- Inner steel of a microwave oven's door. Its flat land faces the oven's front plate and, with a choke ring, keeps microwaves in.
- Datum: centre of the window; z = 0 on the plastic panel's bosses, positive toward the oven.
- Front plate: z = 26.8; cavity mouth 535 x 241 mm. The land must come within 1 mm. The door's latch, at the right edge, then draws it in by 0.4 mm there, until it lies on the plate, paint on paint, and stops the door.
- Choke ring: 586 x 290 mm outside, 566 x 274 mm inside, fixed to the frame near z = 0.
- Perforated screen: 454 x 192 mm, oven-side face at z = 11.4. The panel's opening, 426 x 166 mm, must stay clear.
- Screws, 3.5 mm: x = 0 and ±264, y = ±152.5. The panel grows 0.7 mm over this length; x = +264 is the fixed end.
- Two hinge brackets at the left edge, each bringing 29 Nm about an upright axis (half of 100 N on the handle, 585 mm from the pivots). Their ears need x < -281, |y| > 137 free.
- 300,000 a year.

A continuous land with no seams suggests a drawn shell. It is 0.8 mm DC01, drawn in two steps, trimmed, then pierced so that the holes stay true. The outer wall leans 1 degree and inside radii are 2.4 mm, three thicknesses.

The land's face is at z = 26.3, 0.5 mm from the front plate until the latch draws it in, and its flat reaches about 8 mm past the cavity's mouth at the sides and 9 mm above and below. Inside it the sheet steps back at 45 degrees to a flat floor, which carries the screen round a 432 x 172 mm window. The step also stiffens the land against the brackets' 29 Nm.

The rim is 584 x 288 mm, enough to weld the choke ring to. It has six ears for the screws and two notches for the hinge ears. Holes at the fixed end are round; the other four are slots 2.5 mm longer, so the panel can grow.

The model, in FreeCAD:

```python
"""Door frame."""

from math import radians, tan
import FreeCAD as App
import Part
from FreeCAD import Vector

SHEET = 0.8
CLEAR = 4
LAND, LAND_GAP, WINDOW = (558, 266, 14), 0.5, (432, 172, 8)
CHOKE_Z = 26
CHOKE = (586, 290)
TOOTH_PITCH = 24
FRAME_SCREWS = [(i * 11 * TOOTH_PITCH, j * 152.5) for i in (-1, 0, 1) for j in (-1, 1)]
SCREEN_Z = 15.4


def outline(w, h, r, z):
    """Rectangle with rounded corners, at height z."""
    x, y = w / 2 - r, h / 2 - r
    centres = [(x, y), (-x, y), (-x, -y), (x, -y)]
    arcs = [
        Part.makeCircle(r, Vector(u, v, z), Vector(0, 0, 1), 90 * i, 90 * i + 90)
        for i, (u, v) in enumerate(centres)
    ]
    edges = []
    for arc, following in zip(arcs, arcs[1:] + arcs[:1]):
        edges += [arc, Part.makeLine(arc.Vertexes[-1].Point, following.Vertexes[0].Point)]
    return Part.Wire(edges)


def rects(points, w, h, r, z0, z1):
    """Upright blocks with rounded corners, from z0 to z1."""
    block = Part.Face(outline(w, h, r, z0)).extrude(Vector(0, 0, z1 - z0))
    return Part.makeCompound([block.translated(Vector(x, y, 0)) for x, y in points])


def press_form(blank, steps, t, skin, radius=None):
    """All that lies under a pressing's lower face (skin 0) or upper face (skin t). A step is (size, from z, to z, slope)."""
    radius = radius or 3 * t
    form = Part.makeBox(*blank, 70 + steps[0][1] + skin, Vector(-blank[0] / 2, -blank[1] / 2, -70))
    for size, start, end, slope in steps:
        z, rise = start + skin, end - start
        grow = skin * tan(radians(45 - slope / 2)) * (1 if rise > 0 else -1)
        w, h, r = size[0] + 2 * grow, size[1] + 2 * grow, size[2] + grow
        inset = abs(rise) * tan(radians(slope))
        far_end = outline(w - 2 * inset, h - 2 * inset, r - inset, z + rise)
        step = Part.makeLoft([outline(w, h, r, z), far_end], True, True)
        form = form.fuse(step) if rise > 0 else form.cut(step)
        x, y = w / 2 + 0.1, h / 2 + 0.1
        for level, bend in ((max(z, z + rise), radius + skin), (min(z, z + rise), radius + t - skin)):
            rim = App.BoundBox(-x, -y, level - 0.01, x, y, level + 0.01)
            form = form.makeFillet(bend, [e for e in form.Edges if rim.isInside(e.CenterOfMass)])
    return form


def pressing(form, t, trim):
    """The sheet between the two faces of a form, trimmed to a profile."""
    return form(t).cut(form(0)).common(trim)


O = [(0, 0)]


def door_frame_form(skin):
    land, screen = CHOKE_Z - LAND_GAP, CHOKE_Z + SHEET - SCREEN_Z
    ledge = (land + screen) / 2
    steps = [
        ((LAND[0] - 2 * SHEET, LAND[1] - 2 * SHEET, LAND[2]), 0, land, 1),
        ((516, 234, 22), land, ledge, 45),
        ((480, 208, 20), ledge, screen, 45),
    ]
    return press_form((760, 470), steps, SHEET, skin)


def door_frame_holes():  # round at the fixed end, and slots elsewhere for the panel to grow in
    window = rects(O, *WINDOW, -1, 30)
    latch = [Part.makeCylinder(CLEAR / 2, 31, Vector(x, y, -1)) for x, y in FRAME_SCREWS[4:]]
    slots = rects(FRAME_SCREWS[:4], CLEAR + 2.5, CLEAR, 1.9, -1, 30)
    return Part.makeCompound(window.Solids + latch + slots.Solids)


def bracket_notches():
    return rects([(-LAND[0] / 2 - 21.5, s * (LAND[1] / 2 + 24)) for s in (-1, 1)], 40, 40, 2, -60, 60)


trim = (
    rects(O, CHOKE[0] - 2, CHOKE[1] - 2, 8, -50, 50)
    .cut(bracket_notches())
    .fuse(rects([(u, v * 0.98) for u, v in FRAME_SCREWS], 14, 16, 2, -50, 50))
    .removeSplitter()
)

result = pressing(door_frame_form, SHEET, trim).cut(door_frame_holes()).removeSplitter()
Part.show(result)
```
